This shell roofs a cleaning robot's sweeping roller, 37.2 mm in diameter and 143.6 mm long, and leads its dust to a hose. From the roller's centre (right, forward, up), a gearbox closes the right end at x 73.2, held by two 2.2 mm thread-forming screws at y −12.7, z 20.4 and y −23.5, z 5, a 13 mm square bearing block fills x −81 to −73, and a removable guard meets the shell at z −1.1 from y −38 to 26, with catches 1.9 mm higher at x ±52 behind and hooks 2.1 mm higher at x −47.4 and 22.6 in front. As the guard swings shut, the shell must push it forward onto these hooks, at the rear face of its inner wall, y −22.2. The hose's cuff takes a 76 × 11 mm opening at z 7.9, ending at y −31. The head swings about y 39.3, z 14.1 in a 4.6 mm slot at x −86.7 to −83.7; lifted, it sinks 3 mm and hangs on a wall at x −87.8 to −86, top at z −1.7, with 54 N in a parcel drop. Yearly need: 100,000.

The shell is a half-round tunnel on straight legs, open below so that the roller lifts out. Its radius of 19.6 mm leaves 1 mm round the bristles. ABS, injection moulded with 1.8 mm walls, is stiff enough and cheap to form with slides for the throat and both ends. Thicker places would sink and slow the cycle. Carried straight down to the guard, the throat's floor would be 3.5 mm thick, so it is relieved by 1.7 mm from below; only a foot 2.6 mm thick stays in front, on which the guard's inner wall closes. Solid blocks round the gearbox's screws would be over 6 mm thick, so each screw has a lug 4.6 mm wide instead, which the right end's slide forms. The screws sit so close to the tunnel that 3.6 mm remain between hole and tunnel; this spot cools last, and may sink slightly on the inside.

A flange 1.8 mm thick runs round the foot; the guard's hooks and catches close over it. At the rear the throat ends in a collar with a bead 0.7 mm proud, tapered so that the soft cuff slips on and then grips behind it.

The left arm carries two pegs. One, 4.4 mm thick, is the pivot. The other, 4 mm thick, lies straight above the roller's axis and stops the head after 3 mm of sinking. In a drop it sees 54 N × 3.5 mm / 6.3 mm³ = 30 MPa, which ABS stands for a moment but with modest reserve; the drop test must confirm it. From a sharp corner at the peg's root ABS would crack under a blow, so the root has a 1 mm radius, for which the 2.6 mm between arm and wall leave room.

CAD program (CadQuery, mm):

```python
"""Head shell. The origin lies on the floor at the robot's middle, so the roller's centre is at (-2.6, -28.5, 18.6)."""

import math
import cadquery as cq


def polar(r, angle, about=(0, 0)):
    return (about[0] + r * math.cos(math.radians(angle)), about[1] + r * math.sin(math.radians(angle)))


WALL = 2
DRAFT = 0.6
PILOT = 1.7
BOSS = 4.6
SHIFT = 0.3
PINION_TEETH = 12
STAGES = [(0.5, 34), (0.6, 38), (0.7, 33), (0.8, 29)]  # module and teeth of each stage's wheel; the roller's gearbox uses the last two
CENTRES = [m * (PINION_TEETH + z) / 2 for m, z in STAGES]
CASE_FLOOR = -1.8


def train(start, angles, steps):
    """The centres of a gear train, from its output to its motor."""
    centres = [start]
    for angle, step in zip(angles, steps):
        centres.append(polar(step, angle, centres[-1]))
    return centres


ROLLER_X = -2.6
ROLLER_R = 18.6
ROLLER = (-28.5, ROLLER_R)
ROLLER_PINION, IDLER_TEETH = 11, 20
HEAD_ANGLES = (50, 12, -12)
HEAD_TRAIN = train(ROLLER, HEAD_ANGLES, (CENTRES[3], STAGES[2][0] * ((STAGES[2][1] + IDLER_TEETH) / 2 - SHIFT), STAGES[2][0] * ((IDLER_TEETH + ROLLER_PINION) / 2 + SHIFT)))
HINGE = HEAD_TRAIN[-1]
TRUNNION_D = 4.4
CRADLE_X = (86.3, 89.3)
HEAD_HOOK, HEAD_HOOK_D = (ROLLER[0], 22), 4
HEAD_BOX_X = 72.4  # the inner face of the gearbox's floor
CHAMBER_R, SHELL_WALL, CHAMBER_LEFT, SHELL_LEFT = 19.6, 1.8, -75, -86
SHELL_SCREW_ANGLES = (122, 168)
SHELL_SCREWS = [polar(24, angle, ROLLER) for angle in SHELL_SCREW_ANGLES]
THROAT_W, THROAT_H, THROAT_Z, THROAT_Y, BEAD_Y, COLLAR_Y = 76, 11, 26.5, -55, -58, -59.5
CAP_SIZE = 13
CAP_X = (-83.6, -75.6)
FRAME_WINDOW = (-88.6, 89.5, -68.8, 0)
GUARD = (-87.6, 88.2, -66.8, -2)
GUARD_TOP = 17.5
LATCH_Y = -63.3
LATCH_W = 7.6
LATCH_TRAVEL = 4
LATCH_BOLT_X = 52
GUARD_HOOKS = (-50, 20)
GUARD_KEYS = (-66, 60)
GUARD_KEY_Y = -51.05
ACROSS = "YZ"  # sketch (y, z), extrude along +x
FACING = "XZ"  # sketch (x, z), extrude along -y


def block(x0, x1, y0, y1, z0, z1, lean=DRAFT):
    """An upright block, its sides drafted inward by lean."""
    return (
        cq.Workplane("XY", origin=((x0 + x1) / 2, (y0 + y1) / 2, z0))
        .rect(abs(x1 - x0), abs(y1 - y0))
        .extrude(z1 - z0, taper=lean)
    )


def arch(r, foot, x0, x1):
    """The chamber's section: a half round on straight legs."""
    y, z = ROLLER
    return (
        cq.Workplane(ACROSS, origin=(x0, 0, 0))
        .moveTo(y - r, foot)
        .lineTo(y - r, z)
        .threePointArc((y, z + r), (y + r, z))
        .lineTo(y + r, foot)
        .close()
        .extrude(x1 - x0)
    )


def throat(grow=0):
    return cq.Sketch().rect(THROAT_W + 2 * grow, THROAT_H + 2 * grow).vertices().fillet(3 + grow)


def collar(grow, y0, y1, lean=0):
    return (
        cq.Workplane(FACING, origin=(ROLLER_X, y0, THROAT_Z))
        .placeSketch(throat(grow))
        .extrude(y0 - y1, taper=lean)
    )


def cap(grow, x1, top):
    y = ROLLER[0]
    half = CAP_SIZE / 2 + 0.1 + grow
    return block(CAP_X[0] - 0.15 - grow, x1, y - half, y + half, GUARD_TOP, top)


right, flange = HEAD_BOX_X + CASE_FLOOR, GUARD_TOP + SHELL_WALL
y, z = ROLLER
wide, arm = THROAT_W / 2 + SHELL_WALL, (SHELL_LEFT, SHELL_LEFT + WALL)

# the chamber's outside, with a drafted left end
left = CHAMBER_LEFT - SHELL_WALL - 0.2
end = (
    cq.Workplane(FACING)
    .polyline([(-100, GUARD_TOP), (left, GUARD_TOP), (left + (45 - GUARD_TOP) * math.tan(math.radians(DRAFT)), 45), (-100, 45)])
    .close()
    .extrude(100)
)
body = arch(CHAMBER_R + SHELL_WALL, GUARD_TOP, left, right).cut(end)

plate = block(SHELL_LEFT, right, GUARD[2] + 0.3, GUARD[3] - 0.2, GUARD_TOP, flange, 0).cut(
    block(ROLLER_X - wide - 3, ROLLER_X + wide + 3, -80, THROAT_Y, GUARD_TOP - 1, flange + 1, 0)
)
body = body.union(plate)
body = body.union(block(ROLLER_X - wide, ROLLER_X + wide, THROAT_Y, y, GUARD_TOP, THROAT_Z + THROAT_H / 2 + SHELL_WALL + 0.3))

# collar, with a tapered bead behind which the hose's cuff snaps
body = (
    body.union(collar(1.3, THROAT_Y + 1, BEAD_Y))
    .union(collar(2, BEAD_Y, BEAD_Y - 0.5))
    .union(collar(2, BEAD_Y - 0.5, COLLAR_Y, 40))
)
body = body.union(cap(SHELL_WALL, CHAMBER_LEFT, z + CAP_SIZE / 2 + SHELL_WALL))

# left arm, with trunnion and hook
body = body.union(block(*arm, y - 6, HINGE[0] + 4.5, GUARD_TOP, HINGE[1] + 4.5))
trunnion_end = -CRADLE_X[1] - 0.3
body = body.union(
    cq.Workplane(ACROSS, origin=(trunnion_end, *HINGE)).circle(TRUNNION_D / 2).extrude(arm[0] + 1 - trunnion_end)
)
root, tip, r = arm[0] + 0.1, FRAME_WINDOW[0] - 1.8, HEAD_HOOK_D / 2
hook = (  # the hook, with a radius of 1 at its root against cracks
    cq.Workplane(FACING, origin=(0, *HEAD_HOOK))
    .moveTo(root + 0.9, 0)
    .lineTo(root + 0.9, r + 1.2)
    .lineTo(root, r + 1.2)
    .lineTo(root, r + 1)
    .threePointArc((root - 1 + math.sqrt(0.5), r + 1 - math.sqrt(0.5)), (root - 1, r))
    .lineTo(tip, r)
    .lineTo(tip, 0)
    .close()
    .revolve(360, (0, 0, 0), (1, 0, 0))
)
body = body.union(hook)

for angle, (u, v) in zip(SHELL_SCREW_ANGLES, SHELL_SCREWS):
    # it stands straight out from the chamber's wall, and the right end's slide forms it
    outward = polar(1, angle)
    lug = (
        cq.Workplane(cq.Plane(origin=(right - 7.4, u, v), xDir=(0, *outward), normal=(1, 0, 0)))
        .center((BOSS / 2 - 5.2) / 2, 0)
        .rect(BOSS / 2 + 5.2, BOSS)
        .extrude(7.4)
        .edges("|X")
        .fillet(2.2)
    )
    body = body.union(lug)

key = [(GUARD_KEY_Y - 2.2, GUARD_TOP), (GUARD_KEY_Y, GUARD_TOP), (GUARD_KEY_Y, GUARD_TOP - 1), (GUARD_KEY_Y - 1.3, GUARD_TOP - 2.7), (GUARD_KEY_Y - 2.2, GUARD_TOP - 2.7)]
for x in GUARD_KEYS:  # keys behind the guard's inner wall push its hooks home in the last degrees of its swing
    body = body.union(cq.Workplane(ACROSS, origin=(x - 4, 0, 0)).polyline(key).close().extrude(8))

# the chamber, the cap's pocket and the throat
chamber = arch(CHAMBER_R, 0, -100, 100).intersect(block(CHAMBER_LEFT, 100, -70, 0, GUARD_TOP, 45))
body = body.cut(chamber).cut(cap(0, CHAMBER_LEFT + 1, z + CAP_SIZE / 2))
body = body.cut(
    cq.Workplane(cq.Plane(origin=(ROLLER_X, COLLAR_Y, THROAT_Z), xDir=(1, 0, 0), normal=(0, 1, 0)))
    .placeSketch(throat())
    .extrude(y - COLLAR_Y, taper=0.5)
)

# relief under the throat's floor; the guard's inner wall closes on the foot in front of it
body = body.cut(
    block(ROLLER_X - THROAT_W / 2, ROLLER_X + THROAT_W / 2, THROAT_Y - 1, GUARD_KEY_Y + 0.35, GUARD_TOP, THROAT_Z - THROAT_H / 2 - SHELL_WALL)
)
body = body.cut(cq.Workplane(ACROSS, origin=(right - 6, 0, 0)).pushPoints(SHELL_SCREWS).circle(PILOT / 2).extrude(6))

for side in (1, -1):
    body = body.cut(
        block(
            ROLLER_X + side * (LATCH_BOLT_X - LATCH_TRAVEL - 2.4),
            ROLLER_X + side * (LATCH_BOLT_X + 0.2),
            -80,
            LATCH_Y + LATCH_W / 2 + 0.3,
            GUARD_TOP,
            flange,
            0,
        )
    )
for x in GUARD_HOOKS:
    body = body.cut(block(x - 4.3, x + 4.3, GUARD[3] - 4.6, GUARD[3] - 1.6, GUARD_TOP, flange, 0))

result = body
```
